Inside a tilting camera head, one frame must hold three sensors in line and carry the whole head. Take the middle of the tilt axis as datum: x along the axis, y to the rear, z up. The sensors' flat backs lie at y = 32 mm, with axes at x, z = (−24, 6), (44, 18) and (44, −36). Each has two M3 threads, offset from its axis by ±(17, 22), ±(−15, 15) and ±(16, 0).

Behind them goes a video board on posts at x = −54 and 58, z = −16 and 20. The sensors' leads run straight back to it at x, z = (−24, 0), (40, 14) and (40, −24), and its own supply and data lead comes through at (−62, 0). Pivots with 40 mm flanges, a 16.8 mm spigot and four M3 screws on a 30 mm circle seat at x = ±78. The head's shells are screwed on there too, at y = ±20, z = ±37. Stay within 65 mm of the tilt axis at the sides. Load: a 1.2 kg head, half of it sensors, at 3 g. 200 yearly.

The three sensors have to keep pointing the same way, so they share one flat face, and the pivots attach to the same piece. A single U-shaped bracket does this. I cut it from 2 mm 5052 sheet and bend it twice. The load is only 35 N; the thickness is there for stiffness.

The back is 156 mm wide and 96 mm high. The sides come forward 66 mm, past the pivots and shell screws, and taper slightly to 88 mm at the front. Their corners stay within 59 mm of the tilt axis.

Sensors sit in front of the back and the video board behind it, which helps to balance the head. The sensors' screws pass through 3.4 mm holes. Everything that needs a thread in the sheet gets a clinch nut or clinched post. Four 9 mm holes let the leads through, and a column of four 14 mm holes lies between the sensors.

All holes are cut flat, so the accuracy of the two bends decides how well the pivots line up.

CAD program (CadQuery, mm):

```python
"""Cradle."""

import cadquery as cq

CLEAR = {3: 3.4, 4: 4.5}
CLINCH = {3: (4.2, 6.3, 1.5), 4: (5.4, 7.9, 2)}  # clinch nuts: hole, body, height
CLINCH_HOLE = CLINCH[3][0]  # also for the M3 standoffs
HEAD_X = 80.5
HEAD_T = 2.5
ZOOM_AT, THERMAL_AT, RANGER_AT = (-24, 6), (44, 18), (44, -36)
BENCH_Y, CRADLE_T, CRADLE_R, CRADLE_H, CRADLE_L, CRADLE_NOSE = 32, 2, 2, 96, 66, 88
CRADLE_X = HEAD_X - HEAD_T
CAMERAS = [(ZOOM_AT, (50, 60), (17, 22)), (THERMAL_AT, (44, 44), (-15, 15)), (RANGER_AT, (44, 30), (16, 0))]  # axis, section, screws
CAMERA_PLUGS, HEAD_PLUG, PLUG_HOLE = [(-24, 0), (40, 14), (40, -24)], (-62, 0), 9
VIDEO_POSTS = [(x, z) for x in (-54, 58) for z in (-16, 20)]
SHELL_SCREWS = [(y, z) for y in (-20, 20) for z in (-37, 37)]  # y, z on each side
TRUNNION_CIRCLE = 30
TURRET_BEARING = (17, 26, 5, 19.9)  # 6803

CAMERA_SCREWS = [(x + s * dx, z + s * dz) for (x, z), _, (dx, dz) in CAMERAS for s in (-1, 1)]


def channel(width, leg, height, t, r):
    """A sheet with both edges folded towards -y, its open end at y = 0."""
    outside = (
        cq.Workplane("XY")
        .box(width, leg, height, centered=(True, False, True))
        .edges("|Z and >Y")
        .fillet(r + t)
    )
    inside = (
        cq.Workplane("XY")
        .box(width - 2 * t, leg - t, height, centered=(True, False, True))
        .edges("|Z and >Y")
        .fillet(r)
    )
    return outside.cut(inside)


def make_cradle():
    # The optical bench: cameras on its front, the video board behind, a trunnion on each side
    back, fold = BENCH_Y + CRADLE_T, CRADLE_T + CRADLE_R
    cradle = channel(2 * CRADLE_X, CRADLE_L, CRADLE_H, CRADLE_T, CRADLE_R).translate((0, back - CRADLE_L, 0))

    nose = (
        cq.Workplane("YZ")
        .polyline([(back - fold, CRADLE_H / 2), (back - CRADLE_L, CRADLE_H / 2), (back - CRADLE_L, CRADLE_NOSE / 2)])
        .close()
        .extrude(CRADLE_X, both=True)
    )
    cradle = cradle.cut(nose).cut(nose.mirror("XY"))

    back_holes = (
        cq.Workplane("XZ", origin=(0, back, 0))
        .pushPoints(CAMERA_SCREWS).circle(CLEAR[3] / 2).extrude(CRADLE_T)
        .pushPoints(VIDEO_POSTS).circle(CLINCH_HOLE / 2).extrude(CRADLE_T)
        .pushPoints(CAMERA_PLUGS + [HEAD_PLUG]).circle(PLUG_HOLE / 2).extrude(CRADLE_T)
        .pushPoints([(11, z) for z in (-32, -10, 12, 34)]).circle(14 / 2).extrude(CRADLE_T)
    )
    side_holes = (
        cq.Workplane("YZ")
        .circle(TURRET_BEARING[0] / 2).extrude(CRADLE_X, both=True)
        .pushPoints(SHELL_SCREWS).circle(CLINCH_HOLE / 2).extrude(CRADLE_X, both=True)
        .polarArray(TRUNNION_CIRCLE / 2, 45, 360, 4).circle(CLINCH_HOLE / 2).extrude(CRADLE_X, both=True)
    )
    return cradle.cut(back_holes).cut(side_holes)


result = make_cradle()
```
